- Closes one end of a circuit breaker's base and joins it to the cabinet that holds the drive. 1,000 a year.
- Datum: middle of the base's width, at its underside; y across, z up.
- The base is a channel of 3 mm steel, 204 mm wide and 104 mm high inside (z 3 to 107), with inner corners of 3 mm radius.
- A drive bar 15 mm thick passes through at y 0 and sweeps z 42 to 72.
- An oil damper with an M20 x 1.5 body is held here, its axis level, at y -28, z 22. It must be adjustable along its axis. It absorbs 55 J in 18 mm.
- Six M8 bolts join cabinet and drive at y -71, 28 and 58.5, each at z 24 and 88.
- The bar's 15 kN pull presses the drive against this joint.
- The cabinet is earthed through this joint, to a stud on the base.
- Indoor air, some condensation.

The part closes a channel, lets a bar through and holds a damper, so a flat plate does it all. It is laser cut from 10 mm S235, which welds readily to the base and is coated with it. The thread and the face toward the cabinet are masked: a coat would jam the damper and insulate the cabinet from its earth. Both are greased at assembly, as bare steel would rust in the condensation.

The outline is 204 x 104 mm, the channel's whole inside. Its corners have 4 mm radius, to clear the channel's 3 mm bends.

The damper sets the thickness. Its mean force is 55 J / 18 mm = 3.1 kN, again at every opening. A thread M20 x 1.5 through 10 mm has 6.7 turns; in 3 mm sheet it would have two. Threading the plate itself also lets the damper be screwed in or out to set it, with a nut to lock it.

The bar's opening is 24 x 48 mm, from z 34 to 82. That leaves 4.5 mm on each side of the bar and at least 8 mm above and below its sweep.

The six bolt holes are 9 mm. The bar pulls the joint shut, so the bolts need not carry its 15 kN.

The part in FreeCAD (millimetres):

```python
"""Base flange. Its x is the brief's y, its y the brief's z; the thickness runs along z, from the base's side at 0 to the cabinet's at 10."""

import FreeCAD as App
import Part
from FreeCAD import Vector

CLEAR = {3: 3.4, 4: 4.5, 5: 5.5, 6: 6.6, 8: 9, 10: 11, 12: 13.5}
BASE_W = 210
BASE_H = 110
SHEET = 3
BASE_FLANGE_T = 10
PLATE_T, LEFT, RIGHT = 5, -47, 77.5  # the drive's two side plates: thickness, and y of their inner faces
RIGHT_OUT = RIGHT + PLATE_T
FLANGE_HOLE = 24
FLANGE_Y = (LEFT - FLANGE_HOLE, RIGHT_OUT - FLANGE_HOLE)
FLANGE_BOLT_Z = (24, 88)
CABINET_BOLT_Y = 28
DAMPER_Y = -28
DAMPER_Z = 22


def patch(x0, x1, y0, y1, radius):
    box = Part.makeBox(x1 - x0, y1 - y0, BASE_FLANGE_T, Vector(x0, y0, 0))
    # only the upright edges have their centre at half the thickness
    corners = [e for e in box.Edges if abs(e.CenterOfMass.z - BASE_FLANGE_T / 2) < 0.01]
    return box.makeFillet(radius, corners)


def holes(d, *places):
    return [Part.makeCylinder(d / 2, BASE_FLANGE_T, Vector(x, y, 0)) for x, y in places]


def joint_face(damper_d):
    """What passes from the base into the cabinet: drive bar, damper and six bolts."""
    return [
        patch(-12, 12, 34, 82, 4),
        *holes(damper_d, (DAMPER_Y, DAMPER_Z)),
        *holes(CLEAR[8], *[(y, z) for y in (*FLANGE_Y, CABINET_BOLT_Y) for z in FLANGE_BOLT_Z]),
    ]


plate = patch(SHEET - BASE_W / 2, BASE_W / 2 - SHEET, SHEET, BASE_H - SHEET, SHEET + 1)
plate = plate.cut(joint_face(20))  # M20 x 1.5 for the damper

result = plate
Part.show(result)
```
